- Wheel centre for a toy dumper; it turns freely on a wire axle, itself loose in the chassis lugs, and carries a soft tyre.
- Datum: the tyre's middle plane; outward is positive, in mm.
- Axle: 2.4 thick. Its head, 3.6 across and 1 high, has its inner face at +0.5 with the axle centred, and should lie below the hub's outer face.
- Chassis lug: outer face at -5.5.
- End float wanted: 0.3 to 0.5.
- Tyre: 8.4 wide. Its 12.6 bore is 3.8 wide, with a 15.2 recess on each side. It is pushed on from the inner side by hand, and must not walk off.
- Load: 39 N upward on the tyre.
- The outer face is in full view and should look like a bolted truck wheel.
- Four per toy: 400,000 a year.

Zinc die casting gives the studs, the dish and the bore in one shot, and the metal runs well on steel wire. It is tumbled and left bare.

The tyre sits on a 13 mm seat, so its bore stays stretched by 3%. Flanges of 15.2 mm on both sides stop it from walking. The inner flange is a cone that starts at 12.2 mm, smaller than the bore, and opens the tyre as it is pushed on. Two slides form the groove between the flanges.

The 2.6 mm bore runs from -5.3 to +0.3. That leaves 0.2 mm to the lug and 0.2 mm to the axle's head, so the float is 0.4 mm with the axle centred. The axle can slide, so the two wheels on it share 0.8 mm. Only a 4.8 mm boss meets the lug, which keeps the rubbing radius small.

Outside, a 7.5 mm well hides the axle's head 2.1 mm below the face. Eight 1.1 mm studs stand round it in a shallow dish. The back is hollowed out round the boss to keep the walls even.

The part in CadQuery (millimetres):

```python
"""Hub."""

import cadquery as cq

CORNER = 0.5
FRAME_HALF = 20.2
TYRE_Y = 25.7
HUB_D, HUB_W, FLANGE = 15.2, 7.2, 1.7
SEAT_D = 13
CONE_D, CONE_L = 12.2, 2.4  # the inner flange is a cone that enters the tyre's bore and opens it
DISH_D, DISH_DEPTH, WELL_D, WELL_DEPTH = 13, 0.9, 7.5, 3.3
STUDS, STUD_D, STUD_CIRCLE = 8, 1.1, 10.4
HUB_BOSS_D, HUB_CORE_D = 4.8, 9.6
AXLE_HOLE = 2.6
FLOAT = 0.2


def make_hub():
    face, lean = HUB_W / 2, 0.1
    floor, boss, cone = face - WELL_DEPTH, FRAME_HALF + FLOAT - TYRE_Y, FLANGE - face - CORNER
    points = [
        (AXLE_HOLE / 2 + lean / 2, boss),
        (HUB_BOSS_D / 2, boss),
        (HUB_BOSS_D / 2 + 2 * lean, floor - FLANGE),
        (HUB_CORE_D / 2 - lean, floor - FLANGE),
        (HUB_CORE_D / 2 + lean, cone - CONE_L),
        (CONE_D / 2, cone - CONE_L),
        (HUB_D / 2, cone),
        (HUB_D / 2, FLANGE - face - lean),
        (SEAT_D / 2, FLANGE - face),
        (SEAT_D / 2, face - FLANGE),
        (HUB_D / 2, face - FLANGE + lean),
        (HUB_D / 2 - lean / 2, face),
        (DISH_D / 2 + lean, face),
        (DISH_D / 2 - lean, face - DISH_DEPTH),
        (WELL_D / 2 + lean, face - DISH_DEPTH),
        (WELL_D / 2 - lean, floor),
        (AXLE_HOLE / 2, floor),
    ]
    section = (
        cq.Sketch()
        .polygon(points + points[:1])
        .vertices()
        .filter(lambda v: AXLE_HOLE / 2 + lean < v.X < SEAT_D / 2 - 2 * lean or v.Y > face - DISH_DEPTH - lean)
        .fillet(0.4)
        .reset()
    )
    hub = cq.Workplane("XZ").placeSketch(section).revolve(360, (0, 0, 0), (0, 1, 0))
    studs = (
        cq.Workplane("XY", origin=(0, 0, face - DISH_DEPTH - 0.1))
        .polarArray(STUD_CIRCLE / 2, 10, 360, STUDS)
        .sphere(STUD_D / 2)
    )
    return hub.union(studs)


result = make_hub()
```
